In a transport robot, a vertical M12 rod guides the spring that presses a drive wheel to the floor, and this bracket anchors the rod in the welded steel frame. Measured from the rod's axis, a 6 mm cross web has its face 52 mm ahead and a 6 mm bulkhead has its face 125 mm behind; both stand upright and pass the bracket's level. The rod's top end is 25 mm above the bracket's underside, and a 10.8 mm jam nut must fit on it there. The spring pushes the rod upward with 755 N at rest and 880 N with the wheel fully raised, where a rubber stop on the rod adds knocks. The frame is powder coated and works indoors. 120 are needed a year.

The rod pushes up between two walls 177 mm apart, so the simplest bracket is a flat bar that spans them and is welded at both ends. I cut it by laser from S235, which welds to the frame without special care.

Thickness is held from both sides. The M12 thread needs one diameter in steel, 12 mm, and the jam nut leaves 14 mm. I take 12 mm.

At 50 mm wide, with its ends taken as free to turn, the bar sees 880 × 52 × 125/177 = 32 Nm at the rod. The section beside the hole has 38 × 12²/6 = 912 mm³, so the stress is 35 MPa against a yield of 235, which leaves room for the knocks.

The thread is tapped after welding, so that weld distortion doesn't tilt the rod and coating is the only thing to keep out of it.

CAD program (build123d, mm):

```python
"""Spring bracket."""

from build123d import *

plate_t = 6
heavy_t = 12
bulkhead_y = 240
web_y = 60
spring_y = 115
rod_d = 12


def at_z(z):
    return Plane.XY.offset(z)


def outline(points, plane=Plane.XY):
    """A face through the points (u, v); a third number rounds that corner."""
    with BuildSketch(plane) as face:
        with BuildLine():
            Polyline([p[:2] for p in points], close=True)
        make_face()
        for u, v, *radius in points:
            if radius:
                fillet(face.vertices().sort_by_distance((u, v, 0))[0], radius[0])
    return face.sketch


def oblong(u0, u1, v0, v1, radius=0, plane=Plane.XY):
    return outline([(u, v, radius) if radius else (u, v) for u, v in ((u0, v0), (u1, v0), (u1, v1), (u0, v1))], plane)


def block(x0, x1, y0, y1, z0, z1, radius=0, mode=Mode.ADD):
    extrude(oblong(x0, x1, y0, y1, radius, at_z(z0)), z1 - z0, mode=mode)


def holes(plane, points, d, depth=20):
    """Round holes that reach depth to each side of the plane."""
    with Locations(plane), Locations(*points):
        Cylinder(d / 2, 2 * depth, mode=Mode.SUBTRACT)


with BuildPart() as part:
    block(-25, 25, web_y + plate_t / 2 - spring_y, bulkhead_y - spring_y, 0, heavy_t)
    holes(Plane.XY, [(0, 0)], rod_d)

result = part.part
```
